A patient in a walking trainer rests the left forearm here and holds on with the hand. Datum: the rear fixing screw, where it meets the tray that carries the part.

- The tray's top leans 6° sideways, lower on the outside, and ends 80 mm ahead of the datum. Two M6 screws go down through it into the beam below, at 0 and 40 mm ahead.
- The resting surface is level, 64 mm up, and takes a glued pad 60 × 200 mm that starts 58 mm ahead.
- From 45 mm ahead rearward, a 3 mm hood flush with that surface covers the part. Inside, it leaves room from 27 mm inboard to 37 mm outboard of the screws.
- A screen post may be fixed to either flank by two M6 cross screws, 60 mm ahead, 17 and 44 mm up.
- Load: 500 N down, as far out as the front end.
- The hand needs something to close round.
- 100 a year, indoors.

The hand should close round a bar, so I cut an opening right through, 29 mm high and 78 to 102 mm long. It leaves a 13 mm bar above and a 14 mm bar below. Half of 500 N over half the opening is 250 N × 51 mm = 13 N m on a 62 × 13 mm section, or 7 MPa, to which the overhang adds about 2. Just behind the opening a pocket leaves side walls of 6 mm; there 500 N × 165 mm = 82 N m makes about 10 MPa. ABS yields at about 40.

I mill it from solid ABS, since a hundred a year does not call for a mould, and paint it. The flanks and top come first; then the seat and its screw holes are cut on an angle plate at 6°.

Plastic creeps under a screw, so the holes are 10.1 mm and take steel sleeves: 27 mm long under the fixing screws, and the full 62 mm width for the screen post. The rear top is 5 mm lower, to pass under the hood. But the front fixing screw's 19 mm bore reaches 49.5 mm ahead, and the hood only 45: a slot of 4 × 15 mm stays open between hood and pad, and through an empty bore dirt falls onto the screw. So I plug that bore with a 10 mm length of 20 mm closed-cell foam cord, squeezed in at least 5 mm below the resting surface before the hood goes on. Dirt still settles in the slot, but stops on the plug, where a brush reaches it. Two pockets lighten the part, and the pad hides them. Edges at the hand have a 3 mm radius. The top's edges, at the sides and in front, have only 1 mm, which leaves the 60 mm pad its full 60 mm of flat: with 3 mm there are 56, and the pad hangs over by 2 mm on each side and can peel there.

The part in CadQuery (millimetres):

```python
"""Left armrest, drawn where it sits in the trainer. x: outward, y: backward, z: up from the floor. The brief's datum is at (328, -335, 927.6)."""

import math
import cadquery as cq

HIP_X, HIP_Y, HIP_Z, LEAN = 340, -250, 860, 6
DECK_Z = 992
SLEEVE = 10
BEAM_R = 58
SHELF_T = 8  # the tray on the beam
SHELF_TOP = BEAM_R + SHELF_T
COVER_T = 3
COVER_NOSE = -380
REST_X, REST_Y, REST_BOLTS, REST_BOLT_Z = (302, 364), (-605, -318), (-85, -125), -19
REST_POCKETS = [(-444, -404, 941), (-588, -558, 962)]  # under the pad: from, to and floor
REST_SEAT, REST_BORE = 27, 19
SCREEN_POST_Y = -395
SCREEN_POST_Z = (945, 972, 1120)


def sin(angle):
    return math.sin(math.radians(angle))


def cos(angle):
    return math.cos(math.radians(angle))


SHELF = cq.Plane(
    origin=(HIP_X + SHELF_TOP * sin(LEAN), HIP_Y, HIP_Z + SHELF_TOP * cos(LEAN)),
    xDir=(0, 1, 0),
    normal=(sin(LEAN), 0, cos(LEAN)),
)


def make_left_armrest():
    front, rear, step = *REST_Y, COVER_NOSE - 0.6
    width, middle = REST_X[1] - REST_X[0], sum(REST_X) / 2
    bolts = [(x, -REST_BOLT_Z) for x in REST_BOLTS]
    side = cq.Workplane("YZ", origin=(REST_X[0], 0, 0))

    part = (
        side.polyline([(front, DECK_Z), (front, 978), (front + 30, 936), (-440, 936), (-420, 915), (rear, 915), (rear, DECK_Z)])
        .close()
        .extrude(width)
    )
    for y, z, r in [(front, 978, 10), (front + 30, 936, 12), (-440, 936, 20)]:
        part = part.edges(cq.selectors.NearestToPointSelector((middle, y, z))).fillet(r)

    # the fingers go through here
    grip = (
        side.polyline([(-552, 979), (-540, 950), (-462, 950), (-450, 979)])
        .close()
        .extrude(width)
        .edges("|X")
        .fillet(8)
    )
    part = part.cut(grip)

    part = (
        part.faces("<X or >X")
        .edges()
        .filter(lambda e: 916 < e.Center().z < DECK_Z - 1 and e.Center().y < rear - 1)
        .fillet(3)
    )
    part = part.faces(">Z").edges("not >Y").fillet(1)  # leaves 60 of flat for the pad

    part = part.cut(cq.Workplane("XY", origin=(0, step, DECK_Z - COVER_T - 2)).box(500, -step, COVER_T + 3, centered=False))
    part = part.cut(cq.Workplane(SHELF).center(-150, 0).rect(300, 200).extrude(-40))

    for a, b, low in REST_POCKETS:
        pocket = (
            cq.Workplane("XY", origin=(middle, (a + b) / 2, low))
            .rect(width - 12, b - a)
            .extrude(DECK_Z - low)
            .edges("|Z")
            .fillet(9)
        )
        part = part.cut(pocket)

    part = part.cut(cq.Workplane(SHELF).pushPoints(bolts).circle((SLEEVE + 0.1) / 2).extrude(80))
    # the front one reaches past the hood, and gets a foam plug
    part = part.cut(cq.Workplane(SHELF).workplane(offset=REST_SEAT).pushPoints(bolts).circle(REST_BORE / 2).extrude(80 - REST_SEAT))
    # the screen fits either side
    part = part.cut(side.pushPoints([(SCREEN_POST_Y, z) for z in SCREEN_POST_Z[:2]]).circle((SLEEVE + 0.1) / 2).extrude(width))
    return part


result = make_left_armrest()
```
